Between a motor and a worm, this shaft is the middle of a two-stage spur drive in a greased case, turning at up to 750 rpm either way. From the outer face of its first bearing, along the axis, it meets: that bearing, 8 × 16 × 5 mm, at 0 to 5 mm; a 55-tooth gear of module 1 at 8 to 18 mm, 38.5 mm away between centres, which it drives; a 72-tooth gear with a 12 mm bore and a 4 mm keyway at 26 to 39 mm, which drives it; and a second, equal bearing at 41.5 to 46.5 mm. The peak torque is 0.54 N·m, and 600 shafts are needed a year.

A centre distance of 38.5 mm at module 1 leaves 22 teeth for this side. They are hobbed into the shaft itself, which saves a key and a fit. They are 12 mm wide, 1 mm beyond the mating gear at each end, so small errors along the axis don't narrow the contact.

The shaft is turned from C45 bar. Its diameters next to the teeth, 10 and 16 mm, lie below the 19.5 mm root, so the hob runs out freely. From the 16 mm shoulder they fall to 12, 10 and 8 mm, and gear and bearing go on from the end. The 12 mm seat is 0.02 mm oversize for a press fit, with a seat for a 4 × 10 mm key.

The tooth force is only 0.54 / 0.011 = 49 N. Induction hardening is there for wear; the bearing seats are ground.

The model, in CadQuery:

```python
"""Countershaft. z runs along its axis toward the second bearing, and the outer face of the first bearing lies at z = 41."""

from math import acos, cos, degrees, dist, pi, radians, sin, tan
import cadquery as cq

BEARING = {6205: (25, 52, 15, 33.6), 6201: (12, 32, 10, 18.4), 688: (8, 16, 5, 10.6)}  # bore, outside, width, inner ring
KEY = {3: (3, 1.8, 1.4), 4: (4, 2.5, 1.8), 8: (7, 4, 3.3)}  # DIN 6885 by width: height, depth in shaft, in hub
GASKET_GAP = 0.5
CASE_FACE = 82
CASE_FLOOR = 46
MODULE = 1
BACKLASH = 0.1
COUNTER_TEETH = 22
FIRST_Y = 67
FIRST_BORE = 12
SECOND_Y = 49
SECOND_W = 10
FIRST_KEY = (4, 10)
COUNTER_BEARING_Y = (CASE_FLOOR - BEARING[688][2], CASE_FACE + GASKET_GAP)


def polar(r, angle):
    return r * cos(radians(angle)), r * sin(radians(angle))


def turned(start, outside, edge=0.5):
    """A turned piece from z = start; steps are (diameter, z where it ends), and outer corners are chamfered."""
    corners, begin = [(0, start)], start
    for d, end in outside:
        corners += [(d / 2, begin), (d / 2, end)]
        begin = end
    corners.append((0, begin))
    points = []
    for a, b, c in zip(corners[-1:] + corners, corners, corners[1:] + corners[:1]):
        outer = (b[0] - a[0]) * (c[1] - b[1]) > (b[1] - a[1]) * (c[0] - b[0])
        if outer and b[0]:
            points += [tuple(u + (v - u) * edge / dist(b, to) for u, v in zip(b, to)) for to in (a, c)]
        else:
            points.append(b)
    return cq.Workplane("XZ").polyline(points).close().revolve(360, (0, 0), (0, 1))


def keyseat(shaft_d, key, z):
    """Cutter for a key's seat on the +x side of a shaft, with its middle at z."""
    height, depth, _ = KEY[key[0]]
    return (
        cq.Workplane("YZ", origin=(shaft_d / 2 - depth, 0, z))
        .slot2D(key[1], key[0], 90)
        .extrude(height)
    )


def involute(module, teeth, z):
    """The outline of a 20 degree involute gear at height z, with a tooth on +x."""
    pitch, pressure = module * teeth / 2, radians(20)
    base, tip, root = pitch * cos(pressure), pitch + module, pitch - 1.25 * module

    def half(r):
        roll = acos(base / r)
        return degrees(pi / 2 / teeth - BACKLASH / 2 / pitch + tan(pressure) - pressure - tan(roll) + roll)

    step = 360 / teeth
    outline = cq.Workplane("XY", origin=(0, 0, z)).moveTo(*polar(base, -half(base)))
    for k in range(teeth):
        middle = k * step
        if k:
            outline = outline.lineTo(*polar(base, middle - half(base)))
        outline = (
            outline
            .threePointArc(polar(pitch, middle - half(pitch)), polar(tip, middle - half(tip)))
            .threePointArc(polar(tip, middle), polar(tip, middle + half(tip)))
            .threePointArc(polar(pitch, middle + half(pitch)), polar(base, middle + half(base)))
            .lineTo(*polar(root, middle + half(base)))
            .threePointArc(polar(root, middle + step / 2), polar(root, middle + step - half(base)))
        )
    return outline.close()


FIRST_HUB = (20, CASE_FACE - 2 - FIRST_Y)
FIRST_KEY_Y = FIRST_Y + FIRST_HUB[1] / 2
COUNTER_TEETH_Y = (SECOND_Y - 1, SECOND_Y + SECOND_W + 1)
COUNTER_STEPS = [(BEARING[688][0] + 0.005, CASE_FLOOR), (10, COUNTER_TEETH_Y[0]), (18, COUNTER_TEETH_Y[1]), (16, FIRST_Y), (FIRST_BORE + 0.02, FIRST_Y + FIRST_HUB[1]),
                 (10, COUNTER_BEARING_Y[1]), (BEARING[688][0] + 0.005, COUNTER_BEARING_Y[1] + BEARING[688][2])]

teeth = involute(MODULE, COUNTER_TEETH, COUNTER_TEETH_Y[0]).extrude(COUNTER_TEETH_Y[1] - COUNTER_TEETH_Y[0])

result = (
    turned(COUNTER_BEARING_Y[0], COUNTER_STEPS, edge=0.3)
    .union(teeth)
    .cut(keyseat(FIRST_BORE, FIRST_KEY, FIRST_KEY_Y))
)
```
